- Output shaft of a sail winch: takes torque from the last pinion, turns the drum and drives a position sensor.
- Datum: z 0 on the shaft axis, in the upper seam of the case, up toward the drum.
- Drum: 25-tooth spline, 5.9 over and 5.3 under the teeth, z 12.5 to 16.7; M3 screw in the end.
- Bearings: 6 × 10 × 2.5 from z 8.2; 5 × 8 × 2.5 from z −5.0, entered from above.
- Seal: O-ring 4.8 × 0.8 in a 6.2 bore, z 10.9 to 12.5.
- Pinion: 12 teeth, module 0.4, shift +0.4, 10.6 away, z 1.6 to 5.95; ratio 41:12. On its axis turn wheels 15.4 across (z −2.1 to −0.7) and 14.2 across (z 5.95 to 7.75).
- Sensor idler: 30 teeth, module 0.3, shift −0.4, 6.3 away, z −7.6 to −6.2; ratio 30:12.
- 0.6 N m stalled; 48 N sideways at z 22.6. Wet, salt.
- 10,000 a year.

Spline, 41-tooth wheel and 12-tooth sensor pinion share one axis and turn together, so I make them in one piece. Metal injection moulding forms all three sets of teeth in stainless steel 420. The two journals are then turned true to the wheel.

The wheel's face is 3.4 mm, inside the pinion's length, and carries 0.6 N m / 8.2 mm = 73 N. Recesses of 0.6 mm in both faces thin its web.

The neighbouring wheels set the shaft's steps: 5.4 mm beside the lower one, with 0.19 mm to spare, and 6.5 mm beside the upper. The sensor pinion is 4.4 mm over its tips, so it passes through the 5 mm bearing.

The O-ring groove, 4.9 mm across round the M3 thread, is the weakest section. It bends at 48 × 11.5 / 9.9 mm³ = 56 MPa.

The model, in build123d:

```python
"""Output gear."""

import math
from collections import namedtuple
from build123d import *

Teeth = namedtuple("Teeth", "module count shift backlash")
OUTPUT_WHEEL = Teeth(0.4, 41, -0.4, 0.05)
FEEDBACK_PINION = Teeth(0.3, 12, 0.4, 0.02)
PRESSURE_ANGLE = 20


def tip_d(teeth):
    return teeth.module * (teeth.count + 2 + 2 * teeth.shift)


LEAD_IN = 0.3
DECK_TOP = -2.5
SPLINE_D, SPLINE_ROOT, SPLINE_TEETH = 5.9, 5.3, 25  # 25-tooth servo spline
SPLINE_AT, SHAFT_TOP, SPLINE_CHAMFER = 12.3, 16.7, 0.45
THREAD_D, COUNTERSINK = 3, 3.6  # M3 drum screw
TAP_DRILL, THREAD_DEPTH, DRILL_DEPTH = 2.5, 6.5, 9
OUTPUT_WHEEL_AT, OUTPUT_FACE, WEB_RECESS, WEB_D = 2.05, 3.4, 0.6, 12.8
NECK_D, HUB_D, HUB_AT, FEEDBACK_FROM, FEEDBACK_TO = 5.4, 6.5, 0.6, -7.8, -5.3
Bearing = namedtuple("Bearing", "bore outside width")
UPPER_BEARING, LOWER_BEARING = Bearing(6, 10, 2.5), Bearing(5, 8, 2.5)  # MR106, MR85ZZ
JOURNAL_PLAY, JOURNAL_LEAD_IN, RELIEF_WIDTH, RELIEF_DEPTH = 0.01, 0.2, 0.5, 0.1  # the journals are a push fit in the inner rings
UPPER_JOURNAL, LOWER_JOURNAL = UPPER_BEARING.bore - JOURNAL_PLAY, LOWER_BEARING.bore - JOURNAL_PLAY
HUB_TOP = 8.2
GROOVE_D = 4.9
GROOVE_AT = 11.1
GROOVE_WIDTH = 1.05
UP = (Align.CENTER, Align.CENTER, Align.MIN)
CUT = Mode.SUBTRACT


def tan(degrees):
    return math.tan(math.radians(degrees))


def polar(radius, degrees):
    return radius * math.cos(math.radians(degrees)), radius * math.sin(math.radians(degrees))


def level(height):
    return Plane.XY.offset(height)


def peg(d, root, tip, taper=0, mode=Mode.ADD):
    """A round boss, or the hole that a core pin leaves: d across at its tip, wider toward its root."""
    length = abs(tip - root)
    radii = (d / 2 + length * tan(taper), d / 2)
    with Locations((0, 0, min(root, tip))):
        if taper:
            Cone(*(radii if tip > root else radii[::-1]), length, align=UP, mode=mode)
        else:
            Cylinder(d / 2, length, align=UP, mode=mode)


def socket(d, mouth, floor, lead_in=LEAD_IN):
    """A plain seat with a chamfer at its mouth."""
    peg(d, mouth, floor, mode=CUT)
    peg(d, mouth, mouth + math.copysign(lead_in, floor - mouth), 45, CUT)


def gear_outline(teeth):
    """Involute spur teeth; the first points along +x."""
    module, count, shift, backlash = teeth
    pitch = module * count / 2
    base, root, tip = pitch * math.cos(math.radians(PRESSURE_ANGLE)), pitch - module * (1.25 - shift), tip_d(teeth) / 2
    thickness = module * (math.pi / 2 + 2 * shift * tan(PRESSURE_ANGLE)) - backlash

    def involute(radius):
        angle = math.acos(min(base / radius, 1))
        return math.tan(angle) - angle

    def flank(radius, middle, side):
        return polar(radius, middle + side * math.degrees(thickness / (2 * pitch) + involute(pitch) - involute(radius)))

    foot = base if base > root + 0.05 else root
    with BuildLine() as tooth:
        for side in (-1, 1):
            ThreePointArc(*[flank(radius, 0, side) for radius in (foot, (foot + tip) / 2, tip)])
            if foot > root:
                Line(flank(root, 0, side), flank(foot, 0, side))
        Line(flank(tip, 0, -1), flank(tip, 0, 1))
        Line(flank(root, 0, 1), flank(root, 360 / count, -1))
    with BuildSketch() as outline:
        make_face([edge.rotate(Axis.Z, 360 * k / count) for k in range(count) for edge in tooth.edges()])
    return outline.sketch


def spline_outline(play=0):
    tooth = [(SPLINE_ROOT, -0.42), (SPLINE_D, -0.12), (SPLINE_D, 0.12), (SPLINE_ROOT, 0.42)]
    with BuildSketch() as outline:
        Polygon(*[polar((d + play) / 2, 360 * (k + share) / SPLINE_TEETH) for k in range(SPLINE_TEETH) for d, share in tooth], align=None)
    return outline.sketch


def output_blank(stock=0):
    """The output gear as sintered; stock stands on the two journals and their shoulders. Its origin lies in the upper seam."""
    wheel_top = OUTPUT_WHEEL_AT + OUTPUT_FACE
    with BuildPart() as spline:
        extrude(level(SPLINE_AT) * spline_outline(), SHAFT_TOP - SPLINE_AT)
        peg(SPLINE_D - 2 * SPLINE_CHAMFER, SPLINE_AT, SHAFT_TOP, 45, Mode.INTERSECT)
    with BuildPart() as gear:
        # Wheel, hub, journals and feedback pinion
        extrude(level(OUTPUT_WHEEL_AT) * gear_outline(OUTPUT_WHEEL), OUTPUT_FACE)
        peg(WEB_D, OUTPUT_WHEEL_AT, OUTPUT_WHEEL_AT + WEB_RECESS, 20, CUT)
        peg(WEB_D, wheel_top, wheel_top - WEB_RECESS, 20, CUT)
        peg(HUB_D, HUB_AT, HUB_TOP + stock)
        peg(NECK_D, DECK_TOP - stock, HUB_AT)
        for d, shoulder, end, way in ((UPPER_JOURNAL, HUB_TOP, SPLINE_AT + JOURNAL_LEAD_IN, 1), (LOWER_JOURNAL, DECK_TOP, FEEDBACK_TO, -1)):
            corner = end - way * (JOURNAL_LEAD_IN + stock)
            peg(d + 2 * stock, shoulder, corner)
            peg(d - 2 * JOURNAL_LEAD_IN, corner, end, 45)
        extrude(level(FEEDBACK_FROM) * gear_outline(FEEDBACK_PINION), FEEDBACK_TO - FEEDBACK_FROM)
        add(spline.part)
    return gear.part


with BuildPart() as gear:
    add(output_blank())
    socket(THREAD_D, SHAFT_TOP, SHAFT_TOP - THREAD_DEPTH, (COUNTERSINK - THREAD_D) / 2)
    peg(TAP_DRILL, SHAFT_TOP, SHAFT_TOP - DRILL_DEPTH, mode=CUT)
    # The seal's groove, and a relief at each bearing's shoulder
    for root, start, width in ((GROOVE_D, GROOVE_AT, GROOVE_WIDTH), (UPPER_JOURNAL - 2 * RELIEF_DEPTH, HUB_TOP, RELIEF_WIDTH),
                               (LOWER_JOURNAL - 2 * RELIEF_DEPTH, DECK_TOP, -RELIEF_WIDTH)):
        with BuildSketch(level(start)):
            Circle(HUB_D / 2)
            Circle(root / 2, mode=CUT)
        extrude(amount=width, mode=CUT)

result = gear.part
```
